Two small knobs pull a serving board out from under a dresser's worktop, often with wet fingers. They sit 163 mm to each side of the middle on the board's front edge, which is solid wood, 18 high and 30 deep. Measured from the knob's centre, the worktop's underside is 42 above and reaches 40 forward of the board's face, and the knob should stay behind that edge. A drawer front begins 28.5 below. One knob alone may see the full pull of 35 N. The look is old country furniture, painted to match the body. That makes 300 knobs a year.

Fingers need something to hook behind, on an edge only 18 high. So the knob has a narrow foot, 12 in diameter, that seats with 3 mm to spare above and below, and a head of 20 that spreads out in front of it. The neck between is just under 9 thick. At 20 long the knob stays 20 behind the worktop's edge, with 32 of finger room above the head.

It is turned from one piece of mahogany with the grain along its axis, so the pull runs along the fibres. The hollow behind the head is an open curve that a round tool reaches.

A spigot, 7.9 in diameter and 12 long, is glued into the board's edge. Its 298 mm² of glue face carry 35 N at 0.12 MPa, and no screw is needed.

The model, in CadQuery:

```python
"""Board knob."""

import cadquery as cq

FIT = 0.2
BOARD_KNOB_D = 20
BOARD_KNOB_H = 20
SPIGOT_D, SPIGOT_L = 8, 12


def knob_profile(d, h):
    """Foot, neck and rounded head, from the seat to the flat of the face: radius, height."""
    neck, shoulder, rim = (0.16 * d, 0.3 * h), (0.5 * d, 0.5 * h), (0.5 * d, h)
    profile = cq.Sketch().polygon(
        [(0, 0), (0.3 * d, 0), (0.3 * d, 0.1 * h), neck, shoulder, rim, (0, h), (0, 0)]
    )
    for corner, radius in [(neck, 0.14 * d), (shoulder, 0.17 * d), (rim, 0.25 * d)]:
        nearest = cq.selectors.NearestToPointSelector((*corner, 0))
        profile = profile.reset().vertices(nearest).fillet(radius)
    return profile.reset()


def knob(d, h):
    return cq.Workplane("XZ").placeSketch(knob_profile(d, h)).revolve(360, (0, 0, 0), (0, 1, 0))


spigot = cq.Workplane("XY").circle((SPIGOT_D - FIT / 2) / 2).extrude(-SPIGOT_L)

result = knob(BOARD_KNOB_D, BOARD_KNOB_H).union(spigot)
```
